At the ankle of a prosthetic leg this piece joins the shin tube to a foot's pyramid adapter and lets the prosthetist tilt the foot by 7 degrees each way and lock it. Heights count from the base of the pyramid's dome, which is 38 mm across and has a 30 mm radius about a point 21 mm below; the inverted pyramid is 13 mm square at 7 mm, ends at 18 mm and spreads at 14 degrees, with its corners rounded to 21.5 mm diameter and chamfered by 0.3 mm at the top, four M8 set screws bear square on its faces at 14 mm, and an aluminium tube of 34 mm outside and 29 mm inside diameter begins at 23 mm. Toe-off bends the joint with up to 141 N m and 35 N m twist it, a sock 66 mm wide surrounds it, sweat and rain get in, and 1,500 are needed a year.

The set screws load short threads hard, so I make it of stainless 420, hardened and tempered. Nearly every surface is round: it is turned, and the holes are drilled in a jig.

The cup is 46 mm across with a 30 mm bore, which gives each M8 screw a wall of 8 mm and the pyramid room to tilt. At 7 degrees toward a face the pyramid clears the bore by only 0.07 mm; toward a corner it touches the bore at 6.4 degrees, so a diagonal tilt ends there, short of the 7 asked for. The bore must therefore be opened to 31 mm from a height of 10 mm up, which clears the corner by 0.09 mm at 7 degrees, leaves the seat as it is and still gives the screws a wall of 7.5 mm. The cup's lower face is a spherical seat that matches the dome, so it fits at any tilt, though at 7 degrees one side of it overhangs the dome's edge.

Above it a spigot 29.5 mm in diameter and 32 mm long is bonded into the tube, whose end is bored out to 29.6 mm. Its bore is 25 mm. If it took all 141 N m alone it would see 116 MPa. Twist puts 0.8 MPa on the glue. A 5 mm cross hole at half the spigot's length takes a spring pin as a back-up; the pin alone would press the spigot's wall with about 114 MPa.

CAD program (build123d, mm):

```python
"""Tube receiver."""

import math
from build123d import *

GLUE = 0.05
DOME_R = 30
DOME_CENTRE = -21
SEAT_D = 37
NECK, NECK_Z, PYRAMID_TOP, PYRAMID_TAPER = 13, 7, 18, 14
GRIP_Z = 14
GRIP_SCREW = 8
RECEIVER_BORE = 30
RECEIVER_TOP = 23
TUBE_RECEIVER_D = 46
TUBE_D = 34
TUBE_SEAT = 29.6
TUBE_SPIGOT = 32
SPIGOT_BORE = 25
TUBE_PIN = (5, 40)  # diameter and length of the spring pin that backs the glue; 35 N m on the pin alone press the spigot's wall with 114 MPa
BREAK = 0.3


def tan(angle):
    return math.tan(math.radians(angle))


def turned(points):
    """An outline in (radius, z), revolved about Z. A third number is the radius of the arc that arrives at that point."""
    with BuildPart() as piece:
        with BuildSketch(Plane.XZ):
            with BuildLine():
                for a, b in zip(points, points[1:] + points[:1]):
                    if len(b) > 2:
                        RadiusArc(a[:2], b[:2], b[2])
                    else:
                        Line(a[:2], b)
            make_face()
        revolve(axis=Axis.Z)
    return piece.part


def broken(points, size=BREAK):
    """An anticlockwise outline in (radius, z) with its square outer corners chamfered."""
    out = []
    for a, b, c in zip(points[-1:] + points, points, points[1:] + points[:1]):
        here = Vector(b[:2])
        come, go = (here - Vector(a[:2])).normalized(), (Vector(c[:2]) - here).normalized()
        out += [tuple(here - come * size)[:2], tuple(here + go * size)[:2]] if b[0] and come.cross(go).Z > 0.999 else [b]
    return out


def ring(bore, d, z0, z1):
    """The outline of a plain ring, or of a groove."""
    return [(bore / 2, z0), (d / 2, z0), (d / 2, z1), (bore / 2, z1)]


def drilled(d, at, along, depth, tap=0):
    """A hole from at, with the drill's point; tapped to the size tap, it is drawn at that size and three pitches shorter."""
    point = [(d / 2, depth), (0, depth + d / 2 / tan(59))]
    thread = depth - 3 * (tap - d)
    return Plane(at, z_dir=along) * turned([(0, 0), (tap / 2, 0), (tap / 2, thread), (d / 2, thread), *point] if tap else [(0, 0), (d / 2, 0), *point])


def grooved(profile, *grooves):
    """A turned piece with grooves round its outside."""
    with BuildPart() as piece:
        add(turned(profile))
        for root, z0, z1 in grooves:
            add(turned(ring(root, 60, z0, z1)), mode=Mode.SUBTRACT)
    return piece.part


def on_dome(radius):
    """The point of the dome at that radius."""
    return radius, DOME_CENTRE + math.sqrt(DOME_R ** 2 - radius ** 2)


DOME_SEAT = [on_dome(RECEIVER_BORE / 2), (*on_dome(SEAT_D / 2), DOME_R)]
TUBE_RECEIVER = broken([*DOME_SEAT, (TUBE_RECEIVER_D / 2, 3.2), (TUBE_RECEIVER_D / 2, 16), (TUBE_D / 2 + 0.5, RECEIVER_TOP), (TUBE_SEAT / 2 - GLUE, RECEIVER_TOP),
                        (TUBE_SEAT / 2 - GLUE, RECEIVER_TOP + TUBE_SPIGOT), (SPIGOT_BORE / 2, RECEIVER_TOP + TUBE_SPIGOT),
                        (SPIGOT_BORE / 2, PYRAMID_TOP + 2), (RECEIVER_BORE / 2, PYRAMID_TOP + 2)], 0.5)
GRIPS = [Rot(0, 0, turn) * Pos(NECK / 2 + (GRIP_Z - NECK_Z) * tan(PYRAMID_TAPER), 0, GRIP_Z) * Rot(0, 90 + PYRAMID_TAPER, 0) for turn in (0, 90, 180, 270)]
GRIP_HOLES = [(6.8, tuple((grip * Pos(0, 0, 21)).position), tuple(-grip.z_axis.direction), 23, GRIP_SCREW) for grip in GRIPS]
TUBE_PIN_HOLE = (TUBE_PIN[0], (TUBE_D / 2, 0, RECEIVER_TOP + TUBE_SPIGOT / 2), (-1, 0, 0), TUBE_D + 1)


def receiver(profile, holes, *reliefs):
    with BuildPart() as cup:
        add(grooved(profile, *reliefs))
        add([drilled(*hole) for hole in holes], mode=Mode.SUBTRACT)
    return cup.part


result = receiver(TUBE_RECEIVER, [*GRIP_HOLES, TUBE_PIN_HOLE])
```
